The fixed half of a lift-off hinge hides in the gutter round a cabinet's front; 2,000 are needed a year. Distances are from the pin's axis, seen from the front.

- The gutter's wall lies 17.5 mm to the left, its floor 11.6 mm behind. Its lip overhangs 6.7 mm in front.
- The door's edge flange lies 5.8 mm to the right. As the door opens 120 degrees, the flange's end sweeps through the gutter behind the axis at 9.8 mm radius.
- The pin's lower end, 5.28 mm across and 18 mm long, is pressed in from above. The door's knuckle, 10.2 mm across, turns above it.
- Worst load: 50 N on the open door's free edge, 453 mm away, levered over the body 10 mm from the axis: 50 x 453 / 10 / 2 = 1.1 kN forward on each pin. Local yielding at the knuckle's end is accepted.

The door's flange swings into the gutter, so the leaf cannot be a block. It is a channel of 2 mm S355, cut, folded over a mandrel and curled, whose open side lets the flange in.

Its web lies on the gutter's wall and its foot on the floor, and it is welded to both. The foot stops 6.5 mm short of the axis. Carried on under the axis, its face would lie 9.6 mm behind, inside the flange's 9.8 mm sweep.

The knuckle is 60 mm high with a bore of 5.2 mm, so the 5.28 mm pin grips. The leaf itself is 120 mm high, to spread the load. At the web the tail bends with 1,100 x 15.5 / (120 x 2² / 6) = 213 MPa. A leaf only as high as its knuckle would see 426 MPa, above the steel's 355.

Above the knuckle the tail is cut back to 6 mm from the axis, which leaves the door's knuckle room to turn.

CAD program (build123d, mm):

```python
"""Body hinge leaf. A channel that seats in the gutter's corner and is welded to its wall and its floor; it spreads the door's load above and below the pin."""

from build123d import *

BODY_T = 1.2  # sheet and inner bend radius
BODY_FRONT = 25
GUTTER = 26
HINGE_INSET = 7.3
HINGE_DEPTH = 13.4
KNUCKLE_H, KNUCKLE_BORE, KNUCKLE_CURL = 60, 5.2, 280
BODY_LEAF_T, BODY_LEAF_H, BODY_LEAF_FOOT, KNUCKLE_ROOM = 2, 120, 11, 6
CUT = Mode.SUBTRACT
BOTH = (-1, 1)


def pads(z, wide, long, *centres, r=0):
    """Rectangles on the level z."""
    with BuildSketch(Plane.XY.offset(z)) as sketch:
        with Locations(*(centres or [(0, 0)])):
            RectangleRounded(wide, long, r) if r else Rectangle(wide, long)
    return sketch.sketch


def outline(plane, *corners):
    """A polygon that faces the way of its plane."""
    area = sum(a[0] * b[1] - a[1] * b[0] for a, b in zip(corners, corners[1:] + corners[:1]))
    with BuildSketch(plane) as sketch:
        Polygon(*(corners if area > 0 else corners[::-1]), align=None)
    return sketch.sketch


def folded(plane, t, *middle):
    """The section of a sheet along its middle line, bent with an inner radius of one thickness."""
    points = [Vector(p) for p in middle]
    ways = [(b - a).normalized() for a, b in zip(points, points[1:])]
    turns = list(zip(ways[:1] + ways, ways + ways[-1:]))
    shifts = [Vector(-(a + b).Y, (a + b).X) * (t / 2 / (1 + a.dot(b))) for a, b in turns]
    sides = {side: [p + s * side for p, s in zip(points, shifts)] for side in BOTH}
    with BuildSketch(plane) as sketch:
        Polygon(*sides[-1], *sides[1][::-1], align=None)
        for side in BOTH:
            for corner, (a, b) in list(zip(sides[side], turns))[1:-1]:
                fillet(sketch.vertices().sort_by_distance(corner)[0], t if a.cross(b).Z * side > 0 else 2 * t)
    return sketch.sketch


def add_knuckle(t, lean=0):
    """The curl about z, from which a leaf's tail leaves toward -x."""
    inner, outer = -KNUCKLE_BORE / 2, -KNUCKLE_BORE / 2 - t
    revolve(outline(Plane.YZ.rotated((0, 0, lean)), (inner, 0), (inner, KNUCKLE_H), (outer, KNUCKLE_H), (outer, 0)), Axis.Z, KNUCKLE_CURL)


t, wall = BODY_LEAF_T, HINGE_INSET + BODY_T - GUTTER
tail, back, floor = -(KNUCKLE_BORE + t) / 2, wall + t / 2, BODY_FRONT - HINGE_DEPTH - t / 2
with BuildPart() as leaf:
    extrude(folded(Plane.XY, t, (0, tail), (back, tail), (back, floor), (wall + BODY_LEAF_FOOT, floor)), amount=BODY_LEAF_H)
    extrude(pads(KNUCKLE_H, 2 * KNUCKLE_ROOM, t, (0, tail)), amount=BODY_LEAF_H, mode=CUT)
    add_knuckle(t)

result = leaf.part
```
